- Job: stiffen a 2.5 mm aluminium deck from below, where a camera mast stands on it.
- Datum: the mast's axis, x forward, y left, in mm.
- The mast's foot, 70 across, lies on top of the deck with four M5 screws on a 58 circle, at 45° to the axes. They pass through this part too.
- A panel connector hangs through the deck on the axis: flange 17 across, plug 16.
- Room under the deck: a frame member begins at x −60, and the hull's side wall at y 32. Rail screws have their heads near (30, −90).
- Load: 18 N m from the mast in any direction, in shocks of 2 g.
- Inside the hull, dry apart from condensation. Thirty a year.

Under 18 N m, two screws 41 mm apart pull with 18 / 0.041 = 440 N between them. On bare 2.5 mm sheet that would bend the deck right at the foot's edge. A flat plate below moves the bending outward, towards the frame member and the wall, which are stiff.

So I let it reach out to both: 127 × 97 mm, ending 3 mm short of the member and 1 mm short of the wall. It sits off-centre on the mast for that reason. The rail screws stay well clear. At 4 mm it is thicker than the deck and stiffens it even where the deck has holes.

The centre hole is 24 mm, which leaves 3.5 mm round the connector's flange. Corners have 8 mm radii. It is 6061-T6, laser cut and tumbled; indoors it needs no coat.

CAD program (CadQuery, mm):

```python
"""Mast doubler."""

import math
import cadquery as cq

CLEAR = {2.5: 2.9, 3: 3.4, 4: 4.5, 5: 5.5, 6: 6.6, 8: 9, 10: 11}  # clearance holes, ISO 273 medium

MAST_BOLTS = 58
DOUBLER_T, DOUBLER = 4, (-57, 70, -66, 31)  # it spreads the mast's moment under the deck


def sin(angle):
    return math.sin(math.radians(angle))


def cos(angle):
    return math.cos(math.radians(angle))


def ring_of(circle, count=4, first=45):
    """Evenly spaced places on a bolt circle."""
    return [(circle / 2 * cos(first + 360 * k / count), circle / 2 * sin(first + 360 * k / count)) for k in range(count)]


def panel(x0, x1, y0, y1, t, r=2):
    return (
        cq.Workplane("XY")
        .box(x1 - x0, y1 - y0, t, centered=False)
        .translate((x0, y0, 0))
        .edges("|Z")
        .fillet(r)
    )


plate = panel(*DOUBLER, DOUBLER_T, 8)
plate = plate.cut(cq.Workplane("XY").circle(24 / 2).extrude(DOUBLER_T))
plate = plate.cut(cq.Workplane("XY").pushPoints(ring_of(MAST_BOLTS)).circle(CLEAR[5] / 2).extrude(DOUBLER_T))

result = plate
```
